At the right end of a roof anchor, this leg takes a truss that rolls in from the right, and sets its spacing. Its datums are the chord's nominal middle and the leg's top face. The chord is 38.1 x 88.9 mm and may rest up to 4 mm left of nominal. A 38.1 mm square tube sits on top and ends at the middle. A 9.5 mm pin then drops in 24 mm to the right, with 105 mm between its shoulder and its locking balls. On braced trusses the leg hooks on first, tilted about 11 degrees, and swings down. A fall puts about 3.2 kN on whatever lies under the chord. A 4.1 mm nail with a 9 mm collar goes down in front of the tube, past a tab that ends 3 mm left of the middle. Outdoor use; 3,000 a year.

A C that opens to the right lets the truss in, and the pin closes it. I bend it from 50.8 x 3.2 mm S235 flat bar, with tips flared 25 degrees.

Inside it is 95 mm high, 6.1 mm over the chord. Outside it is 101.4 mm, which leaves the pin's balls 3.6 mm for bend errors and paint.

The swing needs room at the top of the web, about 44 mm to the pin by my estimate, still to be tried. A square web there would let the chord rest 6 mm off. So the web leans 2 degrees: 44.4 mm at the top, about 41 mm at the heel, where the chord stops 3 mm from nominal.

The strip's plastic moment is 235 x 50.8 x 3.2² / 4 = 30.6 Nm. The chord's load lies 23.3 mm from the heel and 24 mm from the pin, so once the foot rests on the balls it holds 30.6 x (2 / 23.3 + 1 / 24) = 3.9 kN.

The 9.8 mm pin holes lie 2 mm from the flares, so they are drilled after bending. The strip stands 12.7 mm in front of the tube for the 4.5 mm nail hole, set 3 mm right to pass the tab.

The part in CadQuery (millimetres):

```python
"""Open leg."""

from math import atan2, cos, radians, sin, tan
import cadquery as cq

STRIP_W = 50.8
STRIP_T = 3.2  # the legs
BEND_R = 3.2
FLARE_L = 9.5
FLARE_ANGLE = 25
CHORD_H = 95  # clear in the open leg
OPEN_W = 44.4
WEB_LEAN = 2
OPEN_FLARE_AT = 32  # from the middle of the chord
OPEN_PIN_AT = 24
PIN_HOLE = 9.8
NAIL_HOLE = 4.5  # takes a 16d duplex nail against skidding; driven level with the tube's top, it has 44 in the wood
NAIL_X = 3  # outward, just enough for the nail's collar to pass the tab
NAIL_Y = -19  # from the strip's middle; 6.3 in front of the tube
PIN_D = 9.5


def step(point, length, angle):
    return point[0] + length * cos(radians(angle)), point[1] + length * sin(radians(angle))


WEB_X = OPEN_PIN_AT - PIN_D / 2 - OPEN_W - STRIP_T / 2
TOP_Z = -STRIP_T / 2
FOOT_Z = TOP_Z - CHORD_H - STRIP_T
HEEL_X = WEB_X + (TOP_Z - FOOT_Z) * tan(radians(WEB_LEAN))
OPEN_LINE = [step((OPEN_FLARE_AT, FOOT_Z), FLARE_L, -FLARE_ANGLE), (OPEN_FLARE_AT, FOOT_Z), (HEEL_X, FOOT_Z),
             (WEB_X, TOP_Z), (OPEN_FLARE_AT, TOP_Z), step((OPEN_FLARE_AT, TOP_Z), FLARE_L, FLARE_ANGLE)]


def strip_side(line, offset):
    """Sharp-cornered line at an offset to the left of the given one."""
    angles = [atan2(b[1] - a[1], b[0] - a[0]) for a, b in zip(line, line[1:])]
    points = []
    for (x, z), before, after in zip(line, angles[:1] + angles, angles + angles[-1:]):
        middle = (before + after) / 2
        reach = offset / cos((after - before) / 2)
        points.append((x - reach * sin(middle), z + reach * cos(middle)))
    return points


def round_corners(body, corners, radius):
    edges = [body.edges(cq.selectors.NearestToPointSelector((x, 0, z))).val() for x, z in corners]
    return body.newObject(edges).fillet(radius)


outer = strip_side(OPEN_LINE, STRIP_T / 2)
inner = strip_side(OPEN_LINE, -STRIP_T / 2)

leg = cq.Workplane("XZ").polyline(outer + inner[::-1]).close().extrude(STRIP_W / 2, both=True)

# the flares bend the other way from the heel and the top of the web
leg = round_corners(leg, [outer[1], inner[2], inner[3], outer[4]], BEND_R)
leg = round_corners(leg, [inner[1], outer[2], outer[3], inner[4]], BEND_R + STRIP_T)

leg = (
    leg.copyWorkplane(cq.Workplane("XY"))
    .pushPoints([(OPEN_PIN_AT, 0)])
    .hole(PIN_HOLE)
    .pushPoints([(NAIL_X, NAIL_Y)])
    .hole(NAIL_HOLE, STRIP_T)
)

result = leg
```
